This is the upper plate of a flat, welded gear case that tilts under a positioner's round table. Origin: the table's axis; x right, y rear.

A spindle 84 across passes through, with a 146 rubber shield just above the plate. Below turns a gear 415 across. Its pinion stands at (136.3, -180.9) and is steadied here by a 42 x 12 ball bearing that must slide endwise, under 3.7 kN at most. The pinion's teeth need greasing without dismantling.

The plate lies between upright cheeks whose inner faces are at x 212 and -187. The left one ends at y 81 and is slotted for the gear's rim. Thin covers close the front at y -236 and the rear, and need fixing points. An insulating strip, 32 wide, carries a welding terminal at the front left corner and overhangs the edge there. Nuts under the table pass 7 above the plate. 200 a year.

I take 10 mm S235, laser-cut. The thickness is chosen for the edges: the covers screw into them with M5, 12 deep, and 10 mm leaves 2.5 on each side of the thread. Six such holes serve front and rear, and no brackets are needed.

The rear edge follows the gear in 30 degree facets, 212 from the axis. The gear's tips are at 207.6, so 4.4 mm stays free, and a folded cover can follow the flats. The front left corner is cut by 70 at 45 degrees, where two M5 threads take the terminal's strip.

The spindle's hole is 90, 3 mm clear all round and well covered by the shield. The bearing's seat is 42.02, so that its outer ring slides; 3.7 kN on it is about 9 MPa. It is bored after welding, since heat would pull it out of line. Two M16 x 1.5 threads beside the pinion, drilled 14.5, let a grease nozzle in. Left open, they would let spatter fall into the grease and a finger reach the turning pinion, whose tips are 9.6 mm from each thread. So a steel screw plug to DIN 908 closes each, and comes out with a hexagon key, the machine switched off. Its collar keeps it from running through into the gears; it stands 3 mm above the plate, 4 below the passing nuts.

The model, in build123d:

```python
"""Case top."""

import math
from collections import namedtuple
from build123d import *

def polar(radius, angle, centre=(0, 0)):
    return centre[0] + radius * math.cos(math.radians(angle)), centre[1] + radius * math.sin(math.radians(angle))


FLOATING = 0.02  # over an outer ring that slides in its seat (G7)
LEAD_IN, SKIM = 0.5, 1  # a chamfer; what is faced off a seat after welding
Gear = namedtuple("Gear", "module teeth shift width")
TABLE_GEAR, TABLE_PINION = Gear(3, 137, -0.3, 25), Gear(3, 14, 0.3, 29)
SECTOR = Gear(2.5, 215, -0.35, 25)


def centre_distance(wheel, pinion):
    return wheel.module * (wheel.teeth + pinion.teeth) / 2


CASE_T = 10
CASE_FRONT = -236
TRUNNION_X, CHEEK_T = 224, 12  # the trunnions seat on the right cheek and on the sector
CASE_RIGHT, CASE_LEFT = TRUNNION_X - CHEEK_T, -TRUNNION_X + SECTOR.width + CHEEK_T
CASE_CHAMFER, REAR_FACET = 70, 30  # the rear follows the table gear in facets of 30 degrees
REAR_CORNERS = [polar(CASE_RIGHT / math.cos(math.radians(REAR_FACET / 2)), (k + 0.5) * REAR_FACET) for k in range(5)]
CASE_EAR = CASE_LEFT - CHEEK_T + SKIM  # the last facet runs on behind the left cheek's end
CHEEK_REAR = REAR_CORNERS[-1][1] - (REAR_CORNERS[-1][0] - CASE_EAR) / math.tan(math.radians(REAR_FACET))
CASE_OUTLINE = [(CASE_LEFT + CASE_CHAMFER, CASE_FRONT), (CASE_RIGHT, CASE_FRONT), *REAR_CORNERS, (CASE_EAR, CHEEK_REAR), (CASE_LEFT, CHEEK_REAR), (CASE_LEFT, CASE_FRONT + CASE_CHAMFER)]
TABLE_PINION_ANGLE = -53
TABLE_PINION_AT = polar(centre_distance(TABLE_GEAR, TABLE_PINION), TABLE_PINION_ANGLE)
GREASE_THREAD, GREASE_HOLES = 16, [polar(42.5, angle, TABLE_PINION_AT) for angle in (-135, -45)]  # beside the pinion, on its side away from the mesh; M16 x 1.5 for collared plugs, drawn like all threads at the nominal size
COVER_SCREW, COVER_THREAD = 5, 12
RETURN_SCREW = (*polar(70, 135, CASE_OUTLINE[0]), 225)
FRONT_TOP_SCREWS = [*[(x, CASE_FRONT, -90) for x in (-62, 60, 182)], RETURN_SCREW]
REAR_SCREWS = [(*polar(35, 90 + way * (90 + REAR_FACET), polar(CASE_RIGHT, 90 + way * REAR_FACET)), 90 + way * REAR_FACET) for way in (-1, 1)]
TOP_EDGE_SCREWS = FRONT_TOP_SCREWS + REAR_SCREWS
SPINDLE_HOLE = 90
Bearing = namedtuple("Bearing", "bore outside width inner_ring ball")
PINION_BEARING = Bearing(20, 42, 12, 27, 6.35)
PINION_SEAT = PINION_BEARING.outside + FLOATING
TERMINAL_AT = polar(95, 135, CASE_OUTLINE[0])
TERMINAL_TURN = 225
STRIP_SCREWS = [(-12, 0), (-32, 0)]
STRIP_THREADS = [polar(x, TERMINAL_TURN, TERMINAL_AT) for x, _ in STRIP_SCREWS]


def plate_outline(corners, radius=0):
    with BuildSketch() as outline:
        Polygon(*corners, align=None)
        if radius:
            fillet(outline.vertices(), radius)
    return outline.sketch


def on_edge(x, y, angle, z, out=0):
    """A screw's seat on an upright face that looks toward angle."""
    return Plane((*polar(out, angle, (x, y)), z), z_dir=(*polar(1, angle), 0)).location


with BuildPart() as plate:
    extrude(plate_outline(CASE_OUTLINE), amount=CASE_T, dir=(0, 0, 1))
    Hole(SPINDLE_HOLE / 2)
    with Locations(TABLE_PINION_AT), Locations(Rot(180, 0, 0)):
        CounterSinkHole(PINION_SEAT / 2, PINION_SEAT / 2 + LEAD_IN, counter_sink_angle=90)
    with Locations(*STRIP_THREADS):
        Hole(5 / 2)
    with Locations(*GREASE_HOLES):
        Hole(GREASE_THREAD / 2)
    with Locations(*[on_edge(*screw, CASE_T / 2) for screw in TOP_EDGE_SCREWS]):
        Hole(COVER_SCREW / 2, COVER_THREAD)

result = plate.part
```
